When a lever pulls on a servo's output shaft, something must stop the shaft from rising. This part does so, running against the output wheel's upper face. Datum: that face, on the shaft axis.
- Wheel and shaft: hardened steel, turning at up to 50 rpm. The shaft is 7.99 mm across with a 0.5 mm fillet at the wheel. Holes in the wheel's face begin at radius 6.1 mm.
- Above: the cup of a needle bearing, 12 mm across, its lower end at 2.4 mm.
- Around: an aluminium bore of 11.98 mm, open from below.
- The shaft may float 0.1 mm before contact.
- Pull: 100 N. Greased, inside a sealed case.
- 500 a year.

The ring slides on hardened steel under a light load, so it is phosphor bronze, turned and reamed from bar with a faced running side.

It is 2.3 mm high, which fills the space below the needle bearing and leaves the 0.1 mm float. The bearing's cup backs it up, so the pull does not rest on the press fit alone. The outside is 12.02 mm, 0.04 mm over the bore, and a 0.2 mm chamfer on the upper edge leads it in.

The bore is 9.2 mm. The shaft's fillet reaches 8.99 mm across, so it stays clear. The outer edge ends at radius 6.01 mm, just inside the wheel's holes, and the ring runs on an unbroken face. That face has 47 mm², and 100 N gives about 2 MPa.

CAD program (build123d, mm):

```python
"""Thrust ring. Pressed in under the needle bearing, it takes a pull on the shaft from the output wheel's upper face. z = 0 is the ring's running side, 0.1 mm above that face"""

from build123d import *

DECK_Z = 48.3
PRESS = 0.02
FIRST_FACE = 1.8
SECOND_FACE = 2.8
OUTPUT_FACE = 7.1
END_FLOAT = 0.1
GEAR_GAP = 0.3
GEAR_CHAMFER = 0.2
SLEEVE_FLANGE_T = 0.3
FIRST_L = FIRST_FACE + GEAR_GAP + SECOND_FACE
FIRST_HUB_H = 0.4
BRIDGE_T = 3
BRIDGE_GAP = SLEEVE_FLANGE_T + FIRST_L + FIRST_HUB_H
BRIDGE_H = BRIDGE_GAP + BRIDGE_T
BUSH_FLANGE_T = 0.4
PINION_Z = DECK_Z + BRIDGE_H + BUSH_FLANGE_T
NEEDLE_D = 12
NEEDLE_Z = 67.1
OUTPUT_Z = PINION_Z + GEAR_GAP
SHOULDER_D = 9.2
THRUST_RING_Z = OUTPUT_Z + OUTPUT_FACE + END_FLOAT
THRUST_RING_D, THRUST_RING_H = NEEDLE_D + PRESS, NEEDLE_Z - THRUST_RING_Z


def rim(part, z):
    """The outer edges of the flat faces at that height."""
    faces = part.faces().filter_by(Plane.XY).filter_by_position(Axis.Z, z - 0.001, z + 0.001)
    return [edge for face in faces for edge in face.outer_wire().edges()]


def ring(bore, outside, thickness):
    with BuildPart() as part:
        with BuildSketch():
            Circle(outside / 2)
            Circle(bore / 2, mode=Mode.SUBTRACT)
        extrude(amount=thickness)
    return part.part


with BuildPart() as part:
    add(ring(SHOULDER_D, THRUST_RING_D, THRUST_RING_H))
    chamfer(rim(part.part, THRUST_RING_H), GEAR_CHAMFER)

result = part.part
```
